A raft's raised roof frame stands on four posts, one at each corner, and we need 40 posts a year. Taking the top of the 50 mm wide lower rail as zero, the underside of the roof ring, also 50 mm wide, is at 270 mm. Two 50 mm square deck rails meet the post on neighbouring faces, at right angles, with their centres at 183 mm. Each post carries about 450 N of roof weight, and when the raft strikes a quay the roof pushes its top sideways with 650 N. The rails and the ring are stainless steel, and everything lives in rain and spray.

The post has to fill a 270 mm gap and give two deck rails a flat face to weld to. A square tube does both, so I saw it from 50 × 50 mm stainless box section, the same width as everything it meets. Its corners are rounded to 6 mm, so each flat is 38 mm wide and the sides of a 50 mm deck rail land on the rounding; the weld has to fill the groove there. Both ends are cut square and need no other work. The wall is 5 mm.

The sideways push decides the stress. Taking the post as fixed only at its foot, 650 N × 270 mm is 176 N m. The section modulus is about 11,600 mm³, so the stress is 15 MPa, far below the yield of 304, and the deck rails brace it further. The weight adds less than 1 MPa. There are no holes, and the post is painted with the finished frame, after welding.

The model, in FreeCAD:

```python
"""Centre post. Drawn lying along X, its middle at the origin; on the raft it stands upright, with its foot (x = -135) on the lower rail."""

import FreeCAD as App
import Part
from FreeCAD import Vector

TUBE, TUBE_R = 50, 6
HALF = TUBE / 2
GRID_Z = 525
GRID_TOP = GRID_Z + HALF
CENTRE_POST_WALL = 5
RING_Z = 845
CENTRE_POST_L = RING_Z - HALF - GRID_TOP


def rounded_bar(length, w, r):
    """Square bar along X, centred on the origin, with its long edges rounded."""
    bar = Part.makeBox(length, w, w, Vector(-length / 2, -w / 2, -w / 2))
    long_edges = [e for e in bar.Edges if abs(e.CenterOfMass.x) < 0.001]
    return bar.makeFillet(r, long_edges)


outer = rounded_bar(CENTRE_POST_L, TUBE, TUBE_R)
inner = rounded_bar(CENTRE_POST_L, TUBE - 2 * CENTRE_POST_WALL, TUBE_R - CENTRE_POST_WALL)

result = outer.cut(inner)
Part.show(result)
```
